Design the seat between a lift motor and the 25 mm square arm under it.

All positions are from the motor's axis, x along the arm. The motor's flat base is 76 mm across, with four M4 threads at x ±10, y ±17.3; their screws come up from below, past the arm's sides, with 7 mm heads. Two M5 bolts at x ±28 hold your part to the arm. They lie under the motor's base, so nothing of them may stand proud.

The motor's shaft ends 3.5 mm below its base and carries a 16 mm retaining ring there. The lower bearing, 22 mm outside with a 13.8 mm inner ring, is flush with the base. A leg's top end lies level with the arm's upper face.

Peak thrust is 150 N upward, peak torque 4.5 N m. Splashed with fresh water. Eight a year.

The job is a flat spreader, so I laser-cut it from 6061 plate and drill and countersink it afterwards. It is 74 × 48 mm with 14 mm corners, just inside the motor's base lengthwise and wide enough to leave 4.4 mm outside the M4 holes.

Thickness is 5 mm. The M5 countersinks take 2.85 mm of it and leave a straight land below. The shaft's end, 3.5 mm down, stays 1.5 mm above the leg.

The 19 mm centre hole clears the retaining ring by 1.5 mm all round, yet overlaps the bearing's outer ring and backs it.

Strength is no issue. Half the thrust, 75 N, acts 18 mm from each bolt, which gives 1.35 N m. Across the centre hole the section is 29 × 5 mm, or 121 mm³, so the stress is about 11 MPa.

The model, in FreeCAD:

```python
"""Motor plate."""

import math
import FreeCAD as App
import Part
from FreeCAD import Vector

SIDES = (1, -1)
CORNERS = ((1, 1), (1, -1), (-1, -1), (-1, 1))


def polar(r, angle):
    return r * math.cos(math.radians(angle)), r * math.sin(math.radians(angle))


def four(x, y):
    return [(sx * x, sy * y) for sx, sy in CORNERS]


CLEAR = {2.2: 2.5, 2.9: 3.2, 3: 3.4, 4: 4.5, 4.2: 4.5, 5: 5.5, 6: 6.6, 10: 10.2, 12: 12.3}
SINK_D = {4: 9, 5: 11.2}  # countersinks for ISO 10642
PLATE_L, PLATE_W, PLATE_T, PLATE_R, PLATE_HOLE = 74, 48, 5, 14, 19
MOUNT_BOLTS = [(s * 28, 0) for s in SIDES]
MOTOR_SCREWS = four(*polar(20, 60))  # four M4 on a 40 circle, reached from below on both sides of the arm


def holes(d, start, end, at=((0, 0),)):
    return [Part.makeCylinder(d / 2, end - start, Vector(x, y, start)) for x, y in at]


def slab(length, width, radius, start, end):
    box = Part.makeBox(length, width, end - start, Vector(-length / 2, -width / 2, start))
    uprights = [e for e in box.Edges if e.BoundBox.ZLength > (end - start) / 2]
    return box.makeFillet(radius, uprights)


def countersinks(m, z, at):
    """For countersunk heads, in the upper face at z."""
    depth = (SINK_D[m] - CLEAR[m]) / 2
    return [Part.makeCone(CLEAR[m] / 2, SINK_D[m] / 2, depth, Vector(x, y, z - depth)) for x, y in at]


plate = slab(PLATE_L, PLATE_W, PLATE_R, 0, PLATE_T)
plate = plate.cut(holes(PLATE_HOLE, 0, PLATE_T))
plate = plate.cut(holes(CLEAR[5], 0, PLATE_T, MOUNT_BOLTS))
plate = plate.cut(countersinks(5, PLATE_T, MOUNT_BOLTS))
plate = plate.cut(holes(CLEAR[4], 0, PLATE_T, MOTOR_SCREWS))

result = plate
Part.show(result)
```
